- Soft face of a steel gripper finger that holds one to three upright sample tubes, 13 mm across.
- The finger's blade is 6 mm high and 3 mm thick. Its flat inner face runs back at least 80 mm from the tip.
- Tube centres lie 12, 32 and 52 mm behind the tip.
- The blade goes between rows of tubes that leave a gap of 7 mm, and needs at least 2 mm of play there.
- Grip: about 100 N a finger. Under it the blade bends away by some 0.3 mm more at the outermost tube than at the innermost, yet all three must be held.
- Wet tubes, disinfectant. 100 a year.

Blade and play leave at most 2 mm for the pad, so it is 1.5 mm thick. That keeps 2.5 mm free in the gap. NBR grips glass and plastic tubes and is glued to the steel.

The pad is 60 mm long, from half a millimetre behind the tip to past the third tube, and as high as the blade.

Each tube gets a shallow round seat of its own radius, 6.5 mm, which centres it and spreads the force. The seats are not equally deep: 0.3 mm at the tip, then 0.45 and 0.6 mm. The blade gives way most at the tip, and the shallower seat there makes up for it, so the outer tube isn't left loose.

I cut the profile by laser from 6 mm sheet, standing on edge. The seats then come with the outline, and a change of tube size needs only a new cutting file.

CAD program (CadQuery, mm):

```python
"""Finger pad, where it sits on the finger: x runs toward the blade's tip, which is at x = 111; the blade's inner face is y = -5.7, with the tubes on its -y side; z = 0 is the middle of the blade's height."""

import cadquery as cq

FINGER = (101, 8.5, 6)
FINGER_X = 10
FINGER_Y = 2.8
PAD = (60, 1.5)
TUBE_SEATS, TUBE_R, TUBE_PITCH = (0.3, 0.45, 0.6), 6.5, 20  # for 13 mm sample tubes, from the tip: the outer seats are shallower, as the fingers splay


def make_finger_pad():
    tip, back = FINGER_X + FINGER[0] - 0.5, FINGER_Y - FINGER[1]
    tubes = (
        cq.Workplane("XY")
        .pushPoints([(tip - 11.5 - k * TUBE_PITCH, back - PAD[1] + deep - TUBE_R) for k, deep in enumerate(TUBE_SEATS)])
        .circle(TUBE_R)
        .extrude(FINGER[2], both=True)
    )
    return (
        cq.Workplane("XY")
        .box(*PAD, FINGER[2])
        .translate((tip - PAD[0] / 2, back - PAD[1] / 2, 0))
        .cut(tubes)
    )


result = make_finger_pad()
```
